- Forms the roof, sides and back of a four-port transceiver cage, pressed into a board without solder. 300,000 a year.
- Distances run back from the mouth, up from the board, and sideways from the centre, seen from the front (mm).
- Ports: 14.00 x 8.95, pitch 14.25, floor at 0.5, depth 48.8. Modules give off 1.5 W; vents 3 at most.
- Plated holes 0.95–1.05: left side 17, 27, 37, 47 back; right side 12, 22, 32, 40.3, 44.7; rear, 4.8 left of port middles. Shared holes, entered 1.3 at most: sides at 34.8, rear at port middles.
- Track lanes 2.5 wide pass under the rear, 2.4 either side of port middles.
- Dividers, 0.25 thick, at 0 and ±14.25: roof tabs 2.0 wide, ±1.3 about 11.6 and 31.8; roof key 0.8 long at 1.0; rear tab 1.8 high at 4.5. The rear tab enters first, then the divider rises 1.9.
- Floor ears outside the sides at 12 and 22: windows 2.3 wide, upper edge at 3.69.
- Rear spring, 0.3 thick, flat on the inside of the back: one heel lies behind the left side's rear edge, 5.45 to 9.10 up.
- A heat sink's clip hooks under lugs on both sides, at 17.5 and 38.5: 1.6 wide, tips at 7.07.

Roof, sides and back can be one folded sheet, which leaves few seams to leak noise. I use bare nickel silver 0.25 thick: it needs no plating, and a progressive die pierces and folds it at this volume.

Thirteen pins have eyes 1.2 wide, which close in the smallest or largest hole. Their 1.8 shoulders stand on the board. Shared holes get solid stubs only 0.9 long. Beside the rear shoulders, notches 3.0 wide rise to 1.5 over the tracks.

The roof has 48 vents of 2.0 and each side eight. Roof slots are 0.35 wide for the 0.25 dividers. The rear slots are 4.6 long, so that a tab already in them can rise with its divider.

At 12 and 22 back, catches are cut from the sides and bent out 18°. An ear rides up the slope, and its window drops over the tip at 3.67. The rear wall's corner tabs lap over the sides for spot welding.

CAD program (FreeCAD, mm):

```python
"""Cover."""

import FreeCAD as App
import Part
from FreeCAD import Vector

T, R = 0.25, 0.3  # nickel silver strip, inside radius of its folds
PORT_W, PORT_H, PORT_L = 14.0, 8.95, 48.8  # SFP+ cage, SFF-8432
PITCH = PORT_W + T
PORTS = [(i - 1.5) * PITCH for i in range(4)]
SIDE = 2 * PITCH + T / 2  # outer face of a side wall
SILL = 0.5  # top face of the floor, over the board
ROOF = SILL + PORT_H
TOP_L, TOP_W, WALL_H = PORT_L - R, 2 * (SIDE - T - R), ROOF - R  # flats between the folds
SLIP, RELIEF, NECK = 0.02, 0.4, 0.15  # gap under a lap; width of a bend relief, its depth past the bend
LAP_ROOT = SIDE + SLIP - R - NECK  # where a tab starts that laps over a side wall
SLOT_W = 0.35
FOLD_SLOT_W = 0.45
SLOT_PLAY = 0.4
SMALL_R, TIP_R = 0.2, 0.5  # corners of notches, of the rear wall's corner tabs
VENT_D, VENT_ROW, VENT_Z = 2.0, 4.0, 5.5
VENTS = [-11.85 - 4.55 * i for i in range(8)]
PIN_L, TIP_W, PIN_ROOT_W, SHOULDER_W, STANDOFF_W = 2.2, 0.4, 0.8, 1.8, 1.2
EYE_Z, EYE_OUT, EYE_IN = -0.95, (0.6, 1.05), (0.3, 0.65)
STUB_L, EMI_PIN_X = 0.9, -34.8
PINS_A = [-17, -27, -37, -47]
PINS_B = [-12, -22, -32, -40.3, -44.7]
REAR_PIN_Y, TRACK_Y, TRACK_W, TRACK_H = -4.8, 2.4, 3.0, 1.0  # from a port's middle; notches over the signal tracks
EARS = PINS_B[:2]
EAR_W = 4.0
CATCH, CATCH_Z = dict(w=1.6, l=1.4, rise=18), 3.0
LUG, LUG_Z, LUGS = dict(w=1.6, l=1.1, rise=28), 7.55, [-17.5, -38.5]
CORNER_L, CORNER_Z, CORNER_H = 1.7, 4.0, 2.2
DIVIDERS = [-PITCH, 0, PITCH]
TOP_TABS = [-11.6, -31.8]
TOP_TAB_W = 2.0
TOP_TAB_STEP = 1.3
REAR_TAB_W = 1.8
REAR_TAB_Z = 4.5
REAR_SLOT_Z, REAR_SLOT_L = 3.7, 4.6  # long, so that the divider can rise into the top
TOP_KEY_X = -1.0
TOP_KEY_W = 0.8
LEAF_T = 0.3
SEAT_Z, SEAT_PLAY = REAR_TAB_Z + REAR_TAB_W / 2, 0.05  # a step in the walls' rear edges holds the heels
X, Y, Z = Vector(1, 0, 0), Vector(0, 1, 0), Vector(0, 0, 1)


def outline(curves):
    """The face inside a closed chain of curves."""
    return Part.Face(Part.Wire([curve.toShape() for curve in curves]))


def plate(x, y, w, h, r=0, depth=T):
    """A flat plate around (x, y), half above and half below XY, with corners of radius r."""
    body = Part.makeBox(w, h, depth, Vector(x - w / 2, y - h / 2, -depth / 2))
    if r:
        corners = [e for e in body.Edges if abs(e.tangentAt(e.FirstParameter).z) > 0.5]
        body = body.makeFillet(r, corners)
    return body


def slot(x, y, length, width, angle=0, depth=T):
    """A plate with round ends, of the given overall length."""
    r, a = width / 2, (length - width) / 2
    face = outline([
        Part.LineSegment(Vector(-a, -r, 0), Vector(a, -r, 0)),
        Part.Arc(Vector(a, -r, 0), Vector(a + r, 0, 0), Vector(a, r, 0)),
        Part.LineSegment(Vector(a, r, 0), Vector(-a, r, 0)),
        Part.Arc(Vector(-a, r, 0), Vector(-a - r, 0, 0), Vector(-a, -r, 0)),
    ])
    face.rotate(Vector(0, 0, 0), Z, angle)
    face.translate(Vector(x, y, -depth / 2))
    return face.extrude(Z * depth)


def ellipse(x, y, radii, depth=T):
    """An elliptic plate with the longer radius along Y."""
    center = Vector(x, y, -depth / 2)
    curve = Part.Ellipse(center + Y * radii[1], center - X * radii[0], center)
    return outline([curve]).extrude(Z * depth)


def vent(x, y):
    """Cutter for a vent hole."""
    return Part.makeCylinder(VENT_D / 2, 2 * T, Vector(x, y, -T))


def fold(center, out, width):
    """A quarter bend from the top down into a wall, around the given center."""
    inner, outer = R * 0.5 ** 0.5, (R + T) * 0.5 ** 0.5
    along = out.cross(Z)
    start = center - along * (width / 2)

    def at(u, v):
        return start + out * u + Z * v

    return outline([
        Part.LineSegment(at(0, R), at(0, R + T)),
        Part.Arc(at(0, R + T), at(outer, outer), at(R + T, 0)),
        Part.LineSegment(at(R + T, 0), at(R, 0)),
        Part.Arc(at(R, 0), at(inner, inner), at(0, R)),
    ]).extrude(along * width)


def pins(places, eye=True):
    """Eye-of-needle pins, or short solid ones, on shoulders that stand on the board."""
    length = PIN_L if eye else STUB_L
    bodies = []
    for x in places:
        body = plate(x, (SILL + RELIEF) / 2, SHOULDER_W, SILL + RELIEF)
        body = body.fuse(slot(x, (SILL - length) / 2, length + SILL, TIP_W, 90))
        if eye:
            body = body.fuse([plate(x, 0, PIN_ROOT_W, -2 * EYE_Z), ellipse(x, EYE_Z, EYE_OUT)])
            body = body.cut(ellipse(x, EYE_Z, EYE_IN, 2 * T))
        bodies.append(body.removeSplitter())
    return bodies


def wall(places):
    """A side wall with its pins, and with room for the rear spring and for the bends of the floor's ears."""
    room = [plate(-PORT_L, SEAT_Z + PORT_H / 2, 2 * (LEAF_T + SEAT_PLAY), PORT_H, depth=2 * T)]
    room += [plate(x, SILL, EAR_W + 2 * RELIEF, 2 * RELIEF, SMALL_R, 2 * T) for x in EARS]
    body = plate(-TOP_L / 2, (SILL + WALL_H) / 2, TOP_L, WALL_H - SILL).cut(room)
    emi_pin = slot(EMI_PIN_X, SILL, 2 * (SILL + STUB_L), TIP_W, 90)
    return body.fuse(pins(places) + [emi_pin]).removeSplitter()


def lances():
    """Catches and lugs of the side walls: (sizes, middle, outward direction, direction from root to tip)."""
    return [(size, Vector(x, side * 2 * PITCH, z), Y * side, way) for side in (-1, 1)
            for size, places, z, way in ((CATCH, EARS, CATCH_Z, Z), (LUG, LUGS, LUG_Z, Z * -1)) for x in places]


# Top with vents and slots for the dividers' tabs and keys
vents = [(x, y) for y in PORTS for x in VENTS[::2]]
vents += [(x, y + dy) for y in PORTS for x in VENTS[1::2] for dy in (-VENT_ROW, VENT_ROW)]
openings = [vent(x, y) for x, y in vents]
openings += [slot(x, y, TOP_TAB_W + 2 * TOP_TAB_STEP + SLOT_PLAY, SLOT_W, depth=2 * T)
             for x in TOP_TABS for y in DIVIDERS]
openings += [slot(TOP_KEY_X, y, TOP_KEY_W + SLOT_PLAY, SLOT_W, depth=2 * T) for y in DIVIDERS]
cover = plate(-TOP_L / 2, 0, TOP_L, TOP_W).cut(openings)
cover.translate(Vector(0, 0, ROOF + T / 2))

# Side walls; each has standoffs where the other has its first two pins
for side, places, standoffs in ((-1, PINS_A, PINS_B[:2]), (1, PINS_B, PINS_A[:2])):
    side_wall = wall(places).fuse(
        [plate(x, SILL + RELIEF, STANDOFF_W, 2 * (SILL + RELIEF), T) for x in standoffs]
    )
    side_wall = side_wall.cut([vent(x, VENT_Z) for x in VENTS]).removeSplitter()
    side_wall.rotate(Vector(0, 0, 0), X, 90)
    side_wall.translate(Vector(0, side * 2 * PITCH, 0))
    bend = fold(Vector(-TOP_L / 2, side * TOP_W / 2, WALL_H), Y * side, TOP_L)
    cover = cover.fuse([bend, side_wall])

# Rear wall; its corner tabs lap over the side walls and are spot welded to them
rear = -PORT_L - T / 2
notches = [plate(y + dy, SILL, TRACK_W, 2 * TRACK_H, SMALL_R, 2 * T) for y in PORTS for dy in (-TRACK_Y, TRACK_Y)]
notches += [slot(y, REAR_SLOT_Z, REAR_SLOT_L, FOLD_SLOT_W, 90, 2 * T) for y in DIVIDERS]
notches += [plate(y, CORNER_Z, 2 * (SIDE - LAP_ROOT), CORNER_H + 2 * RELIEF, SMALL_R, 2 * T) for y in (-SIDE, SIDE)]
rear_wall = plate(0, (SILL + WALL_H) / 2, 2 * SIDE, WALL_H - SILL).cut(notches)
rear_wall = rear_wall.fuse(pins([y + REAR_PIN_Y for y in PORTS]) + pins(PORTS, eye=False)).removeSplitter()
rear_wall.rotate(Vector(0, 0, 0), Vector(1, 1, 1), 120)  # X to Y, Y to Z
rear_wall.translate(Vector(rear, 0, 0))
cover = cover.fuse([fold(Vector(-TOP_L, 0, WALL_H), X * -1, TOP_W), rear_wall])

bend_x = T / 2 + R  # middle of the tabs' bends, from the middle of the rear wall
tip_x = bend_x + CORNER_L
inner, outer = R * 0.5 ** 0.5, (R + T) * 0.5 ** 0.5
for side in (-1, 1):

    def at(u, v):
        return Vector(rear + v, side * (LAP_ROOT + u), CORNER_Z - CORNER_H / 2)

    tab = outline([
        Part.LineSegment(at(0, -T / 2), at(NECK, -T / 2)),
        Part.Arc(at(NECK, -T / 2), at(NECK + outer, bend_x - outer), at(NECK + R + T, bend_x)),
        Part.LineSegment(at(NECK + R + T, bend_x), at(NECK + R + T, tip_x)),
        Part.LineSegment(at(NECK + R + T, tip_x), at(NECK + R, tip_x)),
        Part.LineSegment(at(NECK + R, tip_x), at(NECK + R, bend_x)),
        Part.Arc(at(NECK + R, bend_x), at(NECK + inner, bend_x - inner), at(NECK, T / 2)),
        Part.LineSegment(at(NECK, T / 2), at(0, T / 2)),
        Part.LineSegment(at(0, T / 2), at(0, -T / 2)),
    ]).extrude(Z * CORNER_H)
    corners = [e for e in tab.Edges if e.CenterOfMass.x > rear + tip_x - 0.01
               and abs(e.CenterOfMass.z - CORNER_Z) > CORNER_H / 2 - 0.01]
    cover = cover.fuse(tab.makeFillet(TIP_R, corners))
cover = cover.removeSplitter()

# Round reliefs where the folds meet, then catches and lugs
reliefs = [Part.makeCylinder(T, 2 * (R + T), Vector(-TOP_L, side * TOP_W / 2, ROOF - R - T)) for side in (-1, 1)]
cover = cover.cut(reliefs)
for size, middle, out, way in lances():
    root = middle - way * (size["l"] / 2)
    opening = Part.makeBox(size["w"], T, size["l"], middle - Vector(size["w"] / 2, T / 2, size["l"] / 2))
    tongue = opening.copy()
    tongue.rotate(root, way.cross(out), size["rise"])
    cover = cover.cut(opening).fuse(tongue)

result = cover.removeSplitter()
Part.show(result)
```
